- Two hundred a year are needed for the wrist of a prosthetic hand. The part keeps the turning hand from pulling out of its plug.
- Datum: plug axis and end face (z = 0); the hand lies toward +z.
- Turning side: the wrist body's end face at z 4.4, with an internal M17 × 0.5 thread running up to z 9.7.
- Still side: the crown, of anodised aluminium, with an 18.3 mm bore from z 2.6 to 4.0 and below it a recess of 19.8 mm, open toward the forearm.
- A coaxial connector of 14.5 mm passes through the middle.
- Nothing may stand below z 0.
- The teeth of the forearm's ring enter the crown up to z 1.7 and reach inward to a boss of 17.6 mm, which this part forms; their room must stay free.
- Load: spring plungers push the hand off the plug with up to 180 N all the time; a 2 kg object adds 20 N.
- It must be possible to tighten it from inside the bore.
- Motion: slow turning by hand under that load, without oil.

The part slides on anodised aluminium under up to 200 N, so I choose phosphor bronze, turned and threaded from bar and then blackened.

A flange 19.6 mm across hooks under the crown. Its top lies at z 2.55, 0.05 mm below the crown's face, so that the parts go together without binding. In use the plungers close this gap: the flange always rubs on the crown, and they keep the hand from noticeable end play. The two overlap on a ring of 39 mm², which makes 200 / 39 = 5 MPa. The flange is 0.85 mm thick.

Above it an 18.2 mm journal runs in the crown's bore and ends in a shoulder that seats on the wrist body. A relief of 16.3 mm gives the threading tool its run-out. With the 14.6 mm bore, 41 mm² are left there, again 5 MPa. The thread is 2.7 mm long, a little over five turns. The still crown drags on the flange, at a friction of 0.2 with 200 N × 0.2 × 9.5 mm = 0.4 N m, and one way round this works to unscrew the part. So it goes in with thread lock.

Two 1.2 mm holes across the journal take a hook key from inside, so the end face stays plain.

The model, in FreeCAD:

```python
"""Wrist retainer. The boss in the crown's middle. It screws into the wrist body, turns with the hand, and its flange holds the hand in the plug."""

import FreeCAD as App
import Part
from FreeCAD import Vector

PLAY = 0.05
CAGE_RECESS = (32.3, 2.6)
JOURNAL_Z = 4.4
WRIST_BORE = 14.5
CROWN_BOSS = 17.6
CROWN_FLOOR = 1.7
CROWN_BORE = 18.3
RETAINER_FLANGE, RETAINER_THREAD, RETAINER_TOP, RETAINER_RELIEF, RETAINER_KEY = 19.6, (17, 0.5), 8.7, (16.3, 1.6), (1.2, 3.4)  # the key's holes: diameter, z


def hole(shape, at, way, d, depth):
    return shape.cut(Part.makeCylinder(d / 2, depth, Vector(*at), Vector(*way)))


def turned(*corners):
    """Revolves a half section (radius, z) about z."""
    points = [Vector(radius, 0, z) for radius, z in corners]
    face = Part.Face(Part.makePolygon(points + points[:1]))
    return face.revolve(Vector(0, 0, 0), Vector(0, 0, 1), 360)


r, flange, journal, top = WRIST_BORE / 2 + PLAY, RETAINER_FLANGE / 2, CROWN_BORE / 2 - PLAY, CAGE_RECESS[1] - PLAY
thread, (neck, relief), (key, key_z) = RETAINER_THREAD[0] / 2, RETAINER_RELIEF, RETAINER_KEY
retainer = turned((r, 0.4), (r + 0.4, 0), (CROWN_BOSS / 2, 0), (CROWN_BOSS / 2, CROWN_FLOOR), (flange, CROWN_FLOOR), (flange, top), (journal, top), (journal, JOURNAL_Z),
                  (neck / 2, JOURNAL_Z), (neck / 2, JOURNAL_Z + relief), (thread, JOURNAL_Z + relief), (thread, RETAINER_TOP - 0.35), (thread - 0.35, RETAINER_TOP), (r, RETAINER_TOP))
retainer = hole(retainer, (-flange, 0, key_z), (1, 0, 0), key, 2 * flange)  # a hook key tightens it from inside

result = retainer
Part.show(result)
```
